A fan under an instrument's bay blows upward into the fins of a module that slides in from the rear. The fan reaches further forward than the fins, and this part must keep that air from escaping to the front and sides. Measure x rearward from the fan's axis and z from the bay floor. The fan's bore starts at x -57.8. The module's side plates, 201 mm apart over their outsides, start at x -38.5. Its underside is level at z 48, back to x -61 in the middle and x -66 at the sides; from there it slopes up to z 60 at the plates. M3 threads wait in the floor at x -71, y ±80. The module must never touch the part as it slides in. Only air pressure loads it. One goes into each of 800 machines a year.

Air pressure is the only load, so thin sheet is enough: 1.52 mm 5052 aluminium, cut by laser and folded. It needs no coating indoors.

The shape is a three-sided screen. The front wall stands at x -62, just ahead of the fan's bore, and two side walls run back to x -39.5, 1 mm short of the module's plates. They are 201 mm apart over their outsides, in line with those plates. The top is level at z 47, which leaves 1 mm under the module's front.

A 15 mm foot folds forward, out of the air stream, with two 3.4 mm holes for the screws. The side walls start 3.5 mm above the floor, so that their bends stay clear of the foot's.

Because the top is level while the module's underside slopes, a wedge of about 170 mm² stays open at each side. The top can't follow the slope, because the module's front, level at z 48, passes over the whole part on its way in. I accept that leak; to close it, the module's side plates would have to run level at z 48 back to x -38.5.

CAD program (CadQuery, mm):

```python
"""Air baffle, in the machine's coordinates: the fan's axis stands at x 306 and the bay floor lies at z 84."""

import cadquery as cq

THIN = 1.52
CLEAR_M3 = 3.4
BAY_FLOOR = 84
BAFFLE_X, BAFFLE_TOP, BAFFLE_FOOT, BAFFLE_SCREWS = (244, 266.5), 131, 15, [(235, -80), (235, 80)]
FRAME_Y = 100.5

INNER, OUTER = THIN, 2 * THIN  # bend radii

(front, rear), flat, relief = BAFFLE_X, FRAME_Y - 2 * THIN - 0.5, 2 * THIN + 0.5

# sketch in x and z; its normal is -y
foot = (
    cq.Workplane("XZ")
    .moveTo(front - BAFFLE_FOOT, BAY_FLOOR)
    .hLineTo(front + THIN - OUTER)
    .tangentArcPoint((OUTER, OUTER))
    .vLineTo(BAFFLE_TOP)
    .hLineTo(front)
    .vLineTo(BAY_FLOOR + THIN + INNER)
    .tangentArcPoint((-INNER, -INNER))
    .hLineTo(front - BAFFLE_FOOT)
    .close()
    .extrude(flat, both=True)
)

sides = (
    cq.Workplane("XY", origin=(0, 0, BAY_FLOOR + relief))
    .moveTo(rear, FRAME_Y)
    .hLineTo(front + OUTER)
    .tangentArcPoint((-OUTER, -OUTER))
    .vLineTo(-FRAME_Y + OUTER)
    .tangentArcPoint((OUTER, -OUTER))
    .hLineTo(rear)
    .vLineTo(-FRAME_Y + THIN)
    .hLineTo(front + THIN + INNER)
    .tangentArcPoint((-INNER, INNER))
    .vLineTo(FRAME_Y - THIN - INNER)
    .tangentArcPoint((INNER, INNER))
    .hLineTo(rear)
    .close()
    .extrude(BAFFLE_TOP - BAY_FLOOR - relief)
)

screws = (
    cq.Workplane("XY", origin=(0, 0, BAY_FLOOR))
    .pushPoints(BAFFLE_SCREWS)
    .circle(CLEAR_M3 / 2)
    .extrude(THIN)
)

result = foot.union(sides).cut(screws)
```
